The post carries a dummy air cannon that visitors swing and tilt by hand. Datum: swing axis, z 0 on the bush's top; the barrel hangs toward +y, nozzle toward −x.

- Bush: bore 12.3 with a 0.4 lead-in, 12 long, 27 outside (to be hidden). Stop slot at radius 10, 4.6 wide, 4 deep, 240 degrees long, for 180 degrees of swing.
- Below it: a 0.5 shim and a spring 7 tall, both bored over 12, then a cup that must turn with the post, held by an M3 screw from below.
- Barrel: thrust face at y 9, tilt axis at z 45.5. A 6 mm pin reaches 14.6 in. On its end go a 6 × 2 O-ring, a 10 mm washer and an M4 screw. A stop lug, 4 wide, 3.2 long and 60 degrees round, at radius 8, travels from −20 to +70.
- Plug: closes the head's back flush, over that screw. 12.2 across, 5 long, held by a 9 × 2 O-ring.

Worst load: 50 N at the nozzle, 33.5 from the tilt axis. Twenty a year.

Tilted fully up, the nozzle is 77 mm above the bush, so 50 N bends the spigot's root with 3,850 N mm. A solid 12 mm spigot gives 23 MPa, about half of what a standard resin holds. But a sharp inside corner there at least doubles the stress: 46 MPa or more, all that such a brittle resin has. The root therefore has a 0.4 fillet, which the bush's lead-in clears, and the post is printed in a tough resin, of at least 40 MPa and 20% stretch at break. So small a fillet still leaves at least double the stress at the surface, but such a resin gives a little there instead of cracking, and across the spigot it holds 1.7 times the 23 MPa. The column above is 16 × 15.

A 28 mm flange hides the bush, but only a 15 mm ring under it rubs. A lug, 4 wide and 60 degrees long, runs in the bush's slot. The spigot's end has a flat to turn the cup, and a side slot for a steel M3 nut, since resin holds threads poorly.

The head has a 6.2 bore, 13 long, for the pin, and a curved slot for the barrel's lug. A 10.8 well from the back takes ring, washer and screw. It widens to 12.5 for a closing plug, with a slot underneath to lever that out.

Printed spigot up, no support marks the running faces.

CAD program (build123d, mm):

```python
"""Right cannon post, of tough resin. The left one is built first, then mirrored, which turns the nozzle toward -x."""

from build123d import *

RIGHT, LEFT = SIDES = (-1, 1)
DOWN = (Align.CENTER, Align.CENTER, Align.MAX)
PAD = 4  # plastic between the nut and the spigot's end
GLUE = 0.1  # the head block's corners stay this far inside the hub
PLAY = 0.2  # in all, for the nut that slides in
LEAD = 0.4  # lead-in chamfer
M3_CLEAR = 3.4
NUT_FLATS, NUT_H = 5.5, 2.4  # ISO 4032 M3
TILT_H = 45.5
FLANGE = [(14, 0.3), (14, 3), (11.5, 4.8)]
COLUMN, COLUMN_CHAMFER = (16, 15), 2
HEAD_FACE, HEAD_BACK = 9, -21
HEAD_HUB = [(13, HEAD_FACE), (13, -1), (8, -6)]  # radius, place along the tilt axis
HEAD_BLOCK, HEAD_W = [(-1, 12), (-7, 12.5), (-13, 11), (HEAD_BACK, 8), (HEAD_BACK, -8), (-14, -12.5), (-1, -12.5)], 16.5
HEAD_GROOVE_Y, HEAD_GROOVE = -11, 1
SPIGOT_D = 12
ROOT_R = LEAD  # fillet at the spigot's root; the bush's lead-in clears it
SPIGOT_END_D = 11.6
PAN_RING_D = 15
BUSH_L = 12
PIN_BORE = 6.2
TILT_SEAT = 13
WELL_D = 10.8
PLUG_BORE = 12.5
PLUG_L = 5
PRY_SLOT, PRY_LAP = (6, 2.5), 1  # under the head; it laps the plug's end
STOP_W, STOP_H, SLOT_H, STOP_ARC, STOP_PLAY, PAN_STOP_R, TILT_STOP_R = 4, 3.2, 4, 60, 0.3, 10, 8
KEY_FLAT, KEY_L = 1, 2  # the flat that turns the pan retainer
SPRING_L = 7
SHIM_T = 0.5
TILT_RANGE = (-20, 70)
PAN_STACK = BUSH_L + SHIM_T + SPRING_L
PAN_NUT_Z = -PAN_STACK - KEY_L + PAD


def pocket(places, d, depth):
    """Holes with a lead-in, sunk along -z of each place."""
    with Locations(*places):
        Cylinder(d / 2, depth, align=DOWN, mode=Mode.SUBTRACT)
        Cone(d / 2, d / 2 + LEAD, LEAD, align=DOWN, mode=Mode.SUBTRACT)


def stop_arc(radius, angles, play=0):
    """A stop lug at one angle, or with play the slot in which it runs between two."""
    start, sweep = min(angles) - STOP_ARC / 2 - play, max(angles) - min(angles) + STOP_ARC + 2 * play
    with BuildSketch() as arc:
        with BuildLine():
            inner, outer = [CenterArc((0, 0), radius + side * (STOP_W / 2 + play), start, sweep) for side in SIDES]
            Line(inner @ 0, outer @ 0)
            Line(inner @ 1, outer @ 1)
        make_face()
    return arc.sketch


def keyed(d, play=0):
    """A round with one flat."""
    with BuildSketch() as section:
        Circle(d / 2 + play)
        with Locations((0, d / 2 - KEY_FLAT + play)):
            Rectangle(d, d, align=(Align.CENTER, Align.MIN), mode=Mode.SUBTRACT)
    return section.sketch


FLIP = (180, 0, 0)


def make_left_cannon_post():
    """Stands on z = 0; the barrel hangs on its +y side, with the nozzle toward +x."""
    face = Location((0, HEAD_FACE, TILT_H), (-90, 0, 0))
    back = Location((0, HEAD_BACK, TILT_H), (90, 0, 0))
    with BuildPart() as block:
        with BuildSketch(Plane.YZ):
            Polygon(*[(y, TILT_H + z) for y, z in HEAD_BLOCK], align=None)
        extrude(amount=HEAD_W / 2, both=True)
        chamfer([edge for side in block.faces().filter_by(Axis.X) for edge in side.edges()], 1)
        with Locations(face):  # its corners follow the hub
            Cylinder(HEAD_HUB[0][0] - GLUE, HEAD_FACE - HEAD_BACK, align=DOWN, mode=Mode.INTERSECT)
        with Locations(*[Location((side * HEAD_W / 2, HEAD_GROOVE_Y, TILT_H), (0, 0, 45)) for side in SIDES]):
            Box(HEAD_GROOVE, HEAD_GROOVE, 2 * HEAD_HUB[0][0], mode=Mode.SUBTRACT)
    with BuildPart() as post:
        with BuildSketch(Plane.XZ):
            Polygon((0, 0), (PAN_RING_D / 2, 0), (PAN_RING_D / 2, FLANGE[0][1]), *FLANGE, (0, FLANGE[-1][1]), align=None)
        revolve(axis=Axis.Z)
        with BuildSketch(Plane.XY.offset(FLANGE[-1][1])) as column:
            Rectangle(*COLUMN)
            chamfer(column.vertices(), COLUMN_CHAMFER)
        extrude(amount=TILT_H - FLANGE[-1][1])
        with BuildSketch(Plane.XY.offset(TILT_H)) as hub:
            Polygon((0, HEAD_HUB[-1][1]), *reversed(HEAD_HUB), (0, HEAD_FACE), align=None)
            fillet(hub.vertices().group_by(Axis.Y)[-1].sort_by(Axis.X)[-1], 1)
        revolve(axis=Axis((0, 0, TILT_H), (0, 1, 0)))
        add(block.part)
        Cylinder(SPIGOT_D / 2, BUSH_L - LEAD, align=DOWN)
        Cylinder(SPIGOT_END_D / 2, PAN_STACK, align=DOWN)  # shim and spring slip over it
        with BuildSketch(Plane.XY.offset(-PAN_STACK)):
            add(keyed(SPIGOT_END_D))
        extrude(amount=-KEY_L)
        chamfer(post.faces().sort_by(Axis.Z)[0].edges(), LEAD)
        fillet(post.edges().filter_by(GeomType.CIRCLE).filter_by(lambda edge: abs(edge.center().Z) < 0.1).group_by(SortBy.RADIUS)[0], ROOT_R)  # where the spigot meets the ring
        pocket([Location((0, 0, -PAN_STACK - KEY_L), FLIP)], M3_CLEAR, PAD + NUT_H + 3)
        with BuildSketch(Plane.XY.offset(PAN_NUT_Z)):  # the nut slides in from the side
            RegularPolygon((NUT_FLATS + PLAY) / 2, 6, major_radius=False, rotation=90)
            Rectangle(NUT_FLATS + PLAY, SPIGOT_D, align=(Align.CENTER, Align.MAX))
        extrude(amount=NUT_H + PLAY, mode=Mode.SUBTRACT)
        with BuildSketch(Plane.XY.offset(FLANGE[0][1])):
            add(stop_arc(PAN_STOP_R, [90]))
        extrude(amount=FLANGE[0][1] + STOP_H, dir=(0, 0, -1))
        pocket([face], PIN_BORE, TILT_SEAT)
        pocket([back], WELL_D, HEAD_FACE - TILT_SEAT - HEAD_BACK)
        pocket([back], PLUG_BORE, PLUG_L)
        with BuildSketch(Plane.XY.offset(TILT_H)):  # lets the air out, and a pin in to lever the plug out
            with Locations((0, HEAD_BACK + PLUG_L - PRY_LAP + PRY_SLOT[0] / 2)):
                SlotOverall(*PRY_SLOT, rotation=90)
        extrude(amount=-HEAD_HUB[0][0], mode=Mode.SUBTRACT)
        with BuildSketch(Plane.XZ.offset(-HEAD_FACE)):
            with Locations((0, TILT_H)):
                add(stop_arc(TILT_STOP_R, TILT_RANGE, STOP_PLAY))
        extrude(amount=SLOT_H, dir=(0, -1, 0), mode=Mode.SUBTRACT)
    return post.part


part = make_left_cannon_post()
plane = Plane.YZ

with BuildPart() as other:
    add(part)
    mirror(about=plane, mode=Mode.REPLACE)

result = other.part
```
